- One half of a panning sensor head. Two halves close round a 9 g servo and carry an ultrasonic module in front; 20,000 of this half a year.
- Axes: x from the servo's middle plane outward, y from the vertical pan axis (front negative), z up from the lower face of the servo's ears. All in mm.
- Servo case: 22.8 x 12.2, centred at y = −5.3, from z = −4.3 to 18.4. Its ears are 32.3 long and 2.5 thick.
- The opposite half has cored holes for 2.2 x 13 tapping screws at y = 9.5 and −20.1, z = 4.9.
- Module: board 45 x 20, centred at z = 9.5, its back at y = −25.05 with chips 1.75 deep behind. Straps 2.5 wide will hold it.
- A later tilt stage pivots about the x direction at y = −28.5, z = 24.8.
- A held head loads the servo with 0.13 N m. The case must not rattle.

Moulded ABS, drawn along x, gives pocket, side plate and pivot in one piece.

A block 10.7 mm wide takes half the servo. Its opening narrows from 23.8 mm at the seam to 23.2 mm at its floor, where it locates the 22.8 mm case; the 3° slope lets the mould shut through it. A slot 2.9 mm high traps the 2.5 mm ears, so the servo's own screw holes aren't needed.

The opening is 5.95 mm deep for a half case of 6.1 mm. The halves therefore stay 0.3 mm apart, and the screws squeeze the case instead of closing on each other. The screw heads sit 7 mm from the seam, which leaves 5.7 mm of screw in the other half.

A 2.5 mm side plate rises outside the case to an ear with a 4.8 mm pivot for the tilt stage. A window in the plate leaves a front post 5.5 mm wide, and the module's strap goes round it. The front edge lies where the module's chips rest against it.

CAD program (FreeCAD, mm):

```python
"""Left frame.

x runs from its mating face, 0.15 outside the servo's middle plane; y from the pan axis; z from its underside, 1.7 below the lower face of the servo's ears.
"""

import math
import FreeCAD as App
import Part
from FreeCAD import Vector

SIDES = (1, -1)  # left, right
DRAFT = 0.6  # degrees, on moulded walls
LEAN = math.tan(math.radians(DRAFT))
SHUT_OFF = 3  # degrees, on the edges of openings where the mould's halves shut on each other
SHUT_LEAN = math.tan(math.radians(SHUT_OFF))
ROOT_R = 0.5
M2_HOLE = 2.4
SERVO_L = 22.8
SERVO_W = 12.2
SERVO_EARS = 32.3
SERVO_EAR_T = 2.5
SERVO_END = 6.1
SERVO_MID = SERVO_END - SERVO_L / 2
FRAME_L, FRAME_BLOCK_W, FRAME_BLOCK_H, FRAME_WALL, FRAME_FLOOR = 36, 10.7, 10.7, 1.6, 1.7
FRAME_DRAW = 0.15  # each stands this far off the middle, so that the screws squeeze the servo
PLATE_X, PLATE_T, LEDGE_Z = 13.3, 2.5, (7.2, 11)
EAR_AT, EAR_R, FRAME_SHOULDER, FRAME_TAIL_Z = (-28.5, 26.5), 5.2, (-13.2, 29.6), 9.9
FRAME_WINDOW = [(-17.8, 12.9), (-0.2, 12.9), (-12.8, 22.3), (-17.8, 22.3)]
FRAME_SCREW_PITCH, FRAME_SCREW_Z, FRAME_SCREW_SEAT, FRAME_RIB_PITCH = 29.6, 6.6, 7, 15
FRAME_FRONT, FRAME_REAR = SERVO_MID - FRAME_L / 2, SERVO_MID + FRAME_L / 2
FRAME_SCREWS = [(SERVO_MID + e * FRAME_SCREW_PITCH / 2, FRAME_SCREW_Z) for e in SIDES]
X_AXIS = Vector(1, 0, 0)


def across(width):
    return -width / 2, width / 2


def section(corners, x, inset):
    """A closed wire across x, set in from anticlockwise corners (y, z, radius)."""
    points = [Vector(x, y, z) for y, z, _ in corners]
    sides = [(points[(i + 1) % len(points)] - p).normalize() for i, p in enumerate(points)]
    bends = []
    for i, point in enumerate(points):
        before, after = sides[i - 1], sides[i]
        inward, inward_after = X_AXIS.cross(before), X_AXIS.cross(after)
        corner = point + (inward + inward_after) * (inset / (1 + inward.dot(inward_after)))
        radius = corners[i][2]
        if not radius:
            bends.append((corner, corner, corner))
            continue
        turn = 1 if before.cross(after).x > 0 else -1  # -1 at a hollow corner
        radius -= turn * inset
        setback = radius * math.tan(before.getAngle(after) / 2)
        start, end = corner - before * setback, corner + after * setback
        centre = start + inward * (turn * radius)
        bends.append((start, centre + (corner - centre).normalize() * radius, end))
    edges = []
    at = bends[-1][2]
    for start, middle, end in bends:
        if (start - at).Length > 0.001:
            edges.append(Part.LineSegment(at, start).toShape())
        else:  # one arc runs straight into the next
            start = at
        if (end - start).Length > 0.001:
            edges.append(Part.Arc(start, middle, end).toShape())
        at = end
    return Part.Wire(edges)


def tapered(corners, x, length, taper):
    """A prism along x that narrows by taper degrees on each side."""
    inset = length * math.tan(math.radians(taper))
    return Part.makeLoft([section(corners, x, 0), section(corners, x + length, inset)], True, True)


def tapered_box(y, z, width, height, length, taper):
    """A tapered block from x = 0, centred on y and z."""
    (y0, y1), (z0, z1) = across(width), across(height)
    corners = [(y + y0, z + z0, 0), (y + y1, z + z0, 0), (y + y1, z + z1, 0), (y + y0, z + z1, 0)]
    return tapered(corners, 0, length, taper)


def prism(points, y, half):
    """A prism of (x, z) points, half its length to each side of y."""
    corners = [Vector(px, y - half, pz) for px, pz in points]
    return Part.Face(Part.makePolygon(corners + corners[:1])).extrude(Vector(0, 2 * half, 0))


def cone(r1, r2, height, x, at):
    return Part.makeCone(r1, r2, height, Vector(x, *at), X_AXIS)


def frame_clearing():
    """The room between the side plates, above the left frame's block."""
    rise = PLATE_X / 2 * SHUT_LEAN
    room = prism([(0, FRAME_BLOCK_H - rise), (PLATE_X, FRAME_BLOCK_H + rise), (PLATE_X, 2 * FRAME_L), (0, 2 * FRAME_L)], 0, 2 * FRAME_L)
    root = Vector(PLATE_X, 0, FRAME_BLOCK_H + rise)
    return room.makeFillet(ROOT_R, [e for e in room.Edges if (e.CenterOfMass - root).Length < 0.01])


def frame_outside():
    """What both frames share, on the left side and still solid: block, ledge, ribs, side plate and ear."""
    (ear_y, ear_z), outer = EAR_AT, PLATE_X + PLATE_T
    outline = [
        (FRAME_FRONT, 0, 1.5),
        (FRAME_REAR, 0, 1.5),
        (FRAME_REAR, FRAME_TAIL_Z, 0),
        (*FRAME_SHOULDER, 4),
        (ear_y - EAR_R, ear_z + EAR_R * math.tan(math.radians((90 + 8) / 2)), EAR_R),
        (ear_y - EAR_R, ear_z - EAR_R, EAR_R),
        (FRAME_FRONT, ear_z - EAR_R, 1.5),
    ]
    frame = tapered(outline, 0, outer, DRAFT)
    frame = frame.cut(frame_clearing())
    # under the ledge
    frame = frame.cut(prism([(FRAME_BLOCK_W, -1), (outer + 1, -1), (outer + 1, LEDGE_Z[1]), (outer, LEDGE_Z[1]), (FRAME_BLOCK_W, LEDGE_Z[0])], 0, 2 * FRAME_L))
    rib = [(FRAME_BLOCK_W - 0.5, 4.3), (FRAME_BLOCK_W + 2.6, LEDGE_Z[0] + 2.4), (FRAME_BLOCK_W - 0.5, LEDGE_Z[0] + 2.4)]
    frame = frame.multiFuse([prism(rib, SERVO_MID + y, 0.55) for y in across(FRAME_RIB_PITCH)]).removeSplitter()
    window = tapered([(y, z, 1) for y, z in FRAME_WINDOW], PLATE_X, PLATE_T, -3)
    return frame.cut(window)


def servo_way():
    """The opening through the left frame's block for half of the servo's case, which its narrow end locates."""
    return tapered_box(SERVO_MID, FRAME_BLOCK_H / 2, SERVO_L + 1, FRAME_BLOCK_H + 2, SERVO_W / 2 - FRAME_DRAW, SHUT_OFF)


def servo_seat():
    """The room in the left frame for half of the 9 g servo and its ears, and the coring behind it."""
    ears = tapered_box(SERVO_MID, FRAME_FLOOR + SERVO_EAR_T / 2, SERVO_EARS + 0.6, SERVO_EAR_T + 0.4, SERVO_W / 2 + 0.2, DRAFT)
    low = FRAME_FLOOR + 0.1
    step, high = low + 1.5, low + FRAME_BLOCK_H - FRAME_FLOOR - FRAME_WALL
    wide, narrow = SERVO_EARS / 2, (SERVO_L - 0.4) / 2
    coring = tapered(
        [
            (SERVO_MID - wide, low, 0),
            (SERVO_MID + wide, low, 0),
            (SERVO_MID + wide, step, 0),
            (SERVO_MID + narrow, step, 0),
            (SERVO_MID + narrow, high, 0),
            (SERVO_MID - narrow, high, 0),
            (SERVO_MID - narrow, step, 0),
            (SERVO_MID - wide, step, 0),
        ],
        0,
        FRAME_BLOCK_W - FRAME_WALL,
        DRAFT,
    )
    return servo_way().multiFuse([ears, coring])


def left_frame_outside():
    outer = PLATE_X + PLATE_T
    # pivot for a tilt stage
    collar = cone(3.6, 3.3, 0.5, outer, EAR_AT)
    pivot = cone(2.4, 2.3, 2.4, outer, EAR_AT)
    pivot = pivot.makeFillet(0.6, [max(pivot.Edges, key=lambda e: e.CenterOfMass.x)])
    frame = frame_outside().multiFuse([collar, pivot]).removeSplitter()
    for at in FRAME_SCREWS:
        frame = frame.cut(cone(2.2, 2.2 + outer * LEAN, outer, FRAME_SCREW_SEAT, at))  # for the screws' heads
    return frame


frame = left_frame_outside().cut(servo_seat())
frame = frame.cut(cone(1.3, 1.1, PLATE_T + 1, PLATE_X, EAR_AT))  # cores the pivot
for at in FRAME_SCREWS:
    frame = frame.cut(cone(M2_HOLE / 2 + FRAME_SCREW_SEAT * LEAN, M2_HOLE / 2, FRAME_SCREW_SEAT, 0, at))

result = frame.removeSplitter()
Part.show(result)
```
